The top hinge of an incubator's outer door needs its fixed half. Use the hinge's axis and the top face of the door's hinge leaf as datums.

- The cabinet's front face is 31 mm behind the axis. It has two M4 threads, 18 and 72 mm from the axis toward the door's middle, 15.5 mm below the leaf's top.
- There the shut door leaves a gap of only 9 mm in front of the cabinet.
- A flanged bush, 10 mm outside and 3 mm long under a 1 mm flange, takes the pin. Leave 0.5 mm between flange and leaf.
- The control panel begins 7 mm above the leaf, and the cabinet's side is 12.5 mm from the axis.
- A lug on the leaf, 7 mm wide and 5 high, begins 8.2 mm from the axis. It must stop the door at 160 degrees, with up to 750 N.
- The door's weight and someone leaning on it pull with 250 N, in any level direction.

3,000 a year.

The bush settles the thickness: its barrel is 3 mm long, so the bracket is 3 mm stainless 304, and the reamed hole holds the bush over its full length.

It is an angle with one bend. The upright lies on the cabinet behind the door, where plate and low screw head take about 5 of the 9 mm. The shelf runs forward to the axis, 1.5 mm above the leaf, and ends 2.5 mm below the control panel.

The pull acts 18.5 mm above the screws. If only 40 mm of the upright's width, near the pivot, takes it, the 4.5 mm screw hole leaves 35.5 mm, and that is 250 x 18.5 / 53 = 87 MPa.

The shelf's edge beside the pivot is cut at the angle of the open door, so the lug lands flat on it. They meet over about 3.3 x 3 mm, which makes 750 / 10 = 75 MPa. The short lever is the price of a stop that hides in the hinge.

Laser and press brake make it; only the bush's hole is reamed.

The part in build123d (millimetres):

```python
"""Upper bracket. The leaf's lug lies flat on its shoulder when the door stands open.

z is up, -y is forward and the door's middle is at x = 0. The hinge's axis is at x = 280, y = 9; the leaf's top is at z = 539.5.
"""

from build123d import *

WIDTH = 585
HALF = WIDTH / 2
HEAVY = 3
FRONT = 40
MID = 284
DOOR_H = 506
DOOR_OPEN = 160
PIVOT_X = 280
PIVOT_Y = 9
LUG_W = 7
BUSH_D = 10
BRACKET_X, BRACKET_Z = 193, DOOR_H / 2 + HEAVY + 1
LATCH_Z = 240
Y = Vector(0, 1, 0)
Z = Vector(0, 0, 1)
BOTH = (-1, 1)
CUT = Mode.SUBTRACT


def at(x, y, z, axis=Z):
    return Plane((x, y, z), z_dir=axis).location


BRACKET_HOLES = [at(x, FRONT - HEAVY, MID + s * LATCH_Z, -Y) for s in BOTH for x in (208, 262)]
PIVOTS = [at(PIVOT_X, PIVOT_Y, MID + s * (DOOR_H / 2 + HEAVY), s * Z) for s in BOTH]


def holes(places, d, reach=8):
    with Locations(*places):
        Cylinder(d / 2, 2 * reach, mode=CUT)


def section(plane, points, t, radius):
    """The cut through a sheet whose middle runs through points."""
    with BuildSketch(plane) as cut:
        with BuildLine():
            FilletPolyline(*points, radius=radius)
        trace(line_width=t)
    return cut.sketch


def folded(plane, points, span, t, inside=1):
    """A strip over span across plane, bent at an inside radius of so many thicknesses."""
    with BuildPart() as strip:
        extrude(section(plane.offset(span[0]), points, t, (inside + 0.5) * t), span[1] - span[0], dir=plane.z_dir)
    return strip.part


z, right = MID + BRACKET_Z, HALF - 0.5
opened = Pos(PIVOT_X, PIVOT_Y) * Rot(Z=DOOR_OPEN)
heel, way = (opened * Pos(0, -LUG_W / 2)).position, -opened.x_axis.direction
with BuildPart() as bracket:
    y = FRONT - HEAVY / 2
    add(folded(Plane.YZ, [(y, MID + LATCH_Z - 10), (y, z + HEAVY / 2), (22, z + HEAVY / 2)], (BRACKET_X, right), HEAVY))
    with BuildSketch(Plane.XY.offset(z)):
        Polygon((PIVOT_X - 7.5, PIVOT_Y), heel, heel + way * (right - heel.X) / way.X, (right, 22), (PIVOT_X - 20, 22), (PIVOT_X - 7.5, 17), align=None)
        with Locations((PIVOT_X, PIVOT_Y)):
            Circle(7.5)
    extrude(amount=HEAVY)
    holes(BRACKET_HOLES, 4.5)
    holes(PIVOTS, BUSH_D)

result = bracket.part
```
